This bracket holds a robot's charging contacts against a dock, which pushes forward on them with 20 N. Its rear face is the datum, with x from the robot's centre line and heights above the base plate. The contact block stands on it with four bosses for 2.9 mm screws, at x ±56, 10 mm above and below a centre at height 75.5. Behind the block, studs at x 0, 20.5 mm above and below that centre, carry leads that run 35 mm sideways before they turn forward. The base plate offers M5 threads at x 30 and 70, 14 mm forward of the datum. A caster swings nearby: it needs a 108 mm round window in the plate, centred at x −34 and 44 mm forward, and its tyre reaches a height of 31. One per robot, 1,000 a year.

The caster takes the floor on one side, so the bracket stands on one leg. Its foot and lower upright run from x 18 to 80, just clear of the plate's window. Above height 35, over the tyre, the upright widens to x −66 to reach the far bosses.

It is one laser-cut angle in 2.28 mm sheet, 5052, bent once and powder coated. A 90 × 58 mm window lets studs, nuts and leads through, and the block is screwed on from the front through plain 3.4 mm holes.

At the foot, 20 N × 75.5 mm on a 62 mm wide section gives 28 MPa. The weaker place is the pair of strips above and below the window, 10 and 11.5 mm wide, from which the far side hangs. Half the push over 100 mm puts about 54 MPa there, even without the block's help.

The model, in CadQuery:

```python
"""Contact stand. Its origin is under the face that the contact block is screwed to; the rear caster swings past its waist."""

import cadquery as cq

SLOT_ZS = (121, 80, 39)
BASE_Z = 25
SHEET = 2.28
M3_HOLE = 3.4
M5_HOLE = 5.5
CONTACT_Y = 212
CONTACT_BOSS_H = 8
CONTACT_SCREW_X = 56
CONTACT_SCREW_Z = 10
CONTACT_Z = (SLOT_ZS[0] + SLOT_ZS[1]) / 2
STAND_X, STAND_KNEE_Z, STAND_WINDOW, STAND_FOOT, STAND_SCREW_XS, STAND_SCREW_Y = (-66, 18, 80), 60, (90, 58), 22, (30, 70), 190
FAR = 300  # beyond every piece

STAND_SCREWS = [(x, STAND_SCREW_Y) for x in STAND_SCREW_XS]
STAND_Y = CONTACT_Y - CONTACT_BOSS_H

(left, waist, right), middle = STAND_X, CONTACT_Z - BASE_Z
knee, top = STAND_KNEE_Z - BASE_Z, middle + STAND_WINDOW[1] / 2 + 10

sheet = (
    cq.Workplane("YZ")
    .moveTo(-STAND_FOOT, 0)
    .lineTo(-2 * SHEET, 0)
    .tangentArcPoint((0, 2 * SHEET), relative=False)
    .lineTo(0, top)
    .lineTo(-SHEET, top)
    .lineTo(-SHEET, 2 * SHEET)
    .tangentArcPoint((-2 * SHEET, SHEET), relative=False)
    .lineTo(-STAND_FOOT, SHEET)
    .close()
    .extrude(FAR, both=True)
)
front = (
    cq.Workplane("XZ")
    .polyline([(right, 0), (waist, 0), (waist, knee), (left, knee), (left, top), (right, top)])
    .close()
    .extrude(FAR, both=True)
    .edges("|Y")
    .edges("not <Z")
    .fillet(8)
)
contact_plane = cq.Workplane("XZ", origin=(0, 0, middle))
window = contact_plane.rect(*STAND_WINDOW).extrude(SHEET).edges("|Y").fillet(6)
contact_holes = (
    contact_plane.rarray(2 * CONTACT_SCREW_X, 2 * CONTACT_SCREW_Z, 2, 2)
    .circle(M3_HOLE / 2)
    .extrude(SHEET)
)
foot_holes = (
    cq.Workplane("XY")
    .pushPoints([(x, y - STAND_Y) for x, y in STAND_SCREWS])
    .circle(M5_HOLE / 2)
    .extrude(SHEET)
)

result = sheet.intersect(front).cut(window).cut(contact_holes).cut(foot_holes)
```
